The swivelling caster of a robot needs a smooth cover, so that bags, cables and fingers stay out of wheel and yoke. It is made in two halves that meet on the wheel's middle plane. This is the right one.

Datum: the wheel's centre; x away from the swivel stem, z up, in mm.
- Wheel: 100 across, 42 wide. The yoke's outer face is 28 to the right.
- The yoke is a strip 22 wide and 4 thick that leans 45 degrees from the axle toward the stem. Where it crosses over the wheel, its outer face is 57 from the axle.
- Axle nut: M8, 13 across flats, standing 9.2 out from the yoke; the bolt's end stands 14 out.
- Swivel stem: 18 across, vertical, at x -40.
- The robot's underside is at z 64. When the caster points forward, the underside curves down to z 23 at x 58.
- The hood turns with the caster through full circles and touches nothing fixed.
- The floor is at z -50; sills of 10 must pass.
- Knocks from feet and kerbs, and rain.
- 1,000 a year, visible.

A visible cover that is kicked now and then suits ABS, moulded with a 2 mm wall and painted. The parting plane is also the mould's, so everything is drawn out sideways.

The body is part of a flattened ball of 59.5 mm radius, which clears both the wheel and the point at x 58, z 23. A horn rises from it round the stem and ends at z 61.5, 2.5 mm under the robot. The hollows of ball and horn together clear the yoke by 0.5 mm.

The hood is held where the caster already has firm points. The horn closes on the 18 mm stem with a half bore of 18.1, and a socket slips over the axle nut, whose corners measure 15. For draft, the socket's bore narrows from 15.3 mm at its mouth to 15.1 at the outer end of the nut's hexagon.

The bore runs on to 4 mm past the bolt's end, which leaves a floor of 1.9 to 2.5 mm. If it stopped 2 mm past the bolt, the floor would be up to 4.5 mm thick, over twice the wall, and would leave a sink mark on the visible side.

Two bosses beside the stem take tapping screws from the other half. Each has a 4.9 mm spigot, 0.9 high, that lines the halves up. The lower edge stays 25 mm off the floor and rises outward.

The part in build123d (millimetres):

```python
"""Right hood."""

import math
from build123d import *

trail = 40
draft, rib_draft = 1.5, 0.6  # degrees
shell_round = 0.6
m3_clear = 3.2
tapping_pilot = 2.4
stem_foot_d = 18
yoke_t = 4
yoke_half = 24
hood_r, hood_half, hood_rise, hood_edge = 59.5, 48.5, 2, (-25, 10)  # lower edge: height from the axle, degrees
hood_wall, hood_socket, hood_reach = 2, (18.6, 15.5), (9, 9)  # socket: outside, bore; depth of each screw's pilot
horn_r, horn_z = (16.5, 20), (17, 61.5)  # hood and horn swing 2.5 under the robot
hood_screws = [(-trail + s * 13.6, 53) for s in (-1, 1)]
UP, DOWN, LEFT, RIGHT, AHEAD, BACK = (Vector(v) for v in ((0, 0, 1), (0, 0, -1), (0, 1, 0), (0, -1, 0), (1, 0, 0), (-1, 0, 0)))
CUT = Mode.SUBTRACT


def tan(degrees):
    return math.tan(math.radians(degrees))


def xz(p, y=0.0):
    """A point of the side view, in space."""
    x, z = tuple(p)[:2]
    return Vector(x, y, z)


def rod(d, at, along, length, taper=0.0):
    """A pin or hole of diameter d at its start, widening by taper degrees a side."""
    plane = Plane(Vector(at), z_dir=Vector(along))
    return Solid.make_cone(d / 2, d / 2 + length * tan(taper), length, plane) if taper else Solid.make_cylinder(d / 2, length, plane)


def creases(shape, hollow=True, degrees=60):
    """The edges at which two faces turn by more than degrees: a piece's inside corners or, if not hollow, the edges of the room that forms them."""
    sides = {}
    for face in shape.faces():
        for edge in face.edges():
            sides.setdefault(edge, []).append((face.normal_at(edge @ 0.5), edge % 0.5))
    pairs = [(edge, *s) for edge, s in sides.items() if len(s) == 2]
    return ShapeList(edge for edge, (a, along), (b, _) in pairs if a.get_angle(b) > degrees and (a.cross(b).dot(along) < 0) == hollow)


def ellipsoid(a, b, c, poles):
    return Solid.make_sphere(1, poles).transform_geometry(Matrix([[a, 0, 0, 0], [0, b, 0, 0], [0, 0, c, 0], [0, 0, 0, 1]]))


def beyond(plane, size=700.0):
    """All that lies on the plane's +z side."""
    return Solid.make_box(2 * size, 2 * size, size, Plane(plane.from_local_coords((-size, -size, 0)), plane.x_dir, plane.z_dir))


def hood_body(grow=0.0):
    """The left half of hood and horn, running on past the parting."""
    with BuildPart() as body:
        add(ellipsoid(hood_r + grow, hood_half + 1 + grow, hood_r + grow, Plane((0, 0, 0), x_dir=DOWN, z_dir=AHEAD)).moved(Location((0, -1, hood_rise))))
        add(Solid.make_cone(horn_r[0] + grow, horn_r[1] + grow, horn_z[1] - horn_z[0] + 1, Plane((-trail, -0.5, horn_z[0] - grow / 2), x_dir=RIGHT, z_dir=UP))
            - beyond(Plane((0, 0, horn_z[1] + grow), z_dir=UP + LEFT * tan(draft))))
    return body.part


def under_hood():
    return beyond(Plane((0, 0, hood_edge[0]), z_dir=DOWN + LEFT * tan(hood_edge[1])))


def screw_bosses(places, s, reach):
    """Bosses and holes for tapping screws 2.9 that enter a left half (1) and bite in a right half (-1), both drawn as left halves."""
    if s > 0:
        return ([rod(8.6, xz(p, -2), LEFT, 60, rib_draft) for p in places],
                [h for p in places for h in (rod(6, xz(p, 3), LEFT, 60, rib_draft), rod(m3_clear, xz(p, -1), LEFT, 5), rod(5.2, xz(p, -1), LEFT, 2))])
    return [rod(5.8, xz(p, -2), LEFT, 60, rib_draft) for p in places], [rod(tapping_pilot, xz(p, -1.5), LEFT, deep + 1.5, -rib_draft) for p, deep in zip(places, reach)]


s = -1

bosses, holes = screw_bosses(hood_screws, s, hood_reach)
with BuildPart() as room:
    add(hood_body(-hood_wall))
    add([beyond(Plane.XZ.offset(1)), *bosses, rod(hood_socket[0], (0, yoke_half + yoke_t + 1, 0), LEFT, 25, 1)], mode=CUT)
    rear_boss = xz(hood_screws[0], 8)  # the right one stands too near the wall for a round
    fillet([e for e in creases(room.part, False, 40) if (e @ 0.5).Y > 0 and (s > 0 or (e.center() - rear_boss).length > 6)], shell_round)
with BuildPart() as half:
    add(hood_body())
    add([beyond(Plane.XZ), under_hood()], mode=CUT)
    add(room.part, mode=CUT)
    add([rod(4.9, xz(p, -0.9), LEFT, 1.5) for p in hood_screws if s < 0])
    # a socket lies over the axle's head or nut, so deep that its floor is about one wall thick, and the horn closes round the stem
    add([*holes, rod(hood_socket[1], (0, yoke_half, 0), LEFT, 22, -1), rod(stem_foot_d + 0.1, (-trail, 0, horn_z[1] - 4), UP, 6)], mode=CUT)
    fillet(creases(half.part).sort_by(Axis.Y)[-1], shell_round)  # the socket's floor
    if s < 0:
        mirror(about=Plane.XZ, mode=Mode.REPLACE)

result = half.part
```
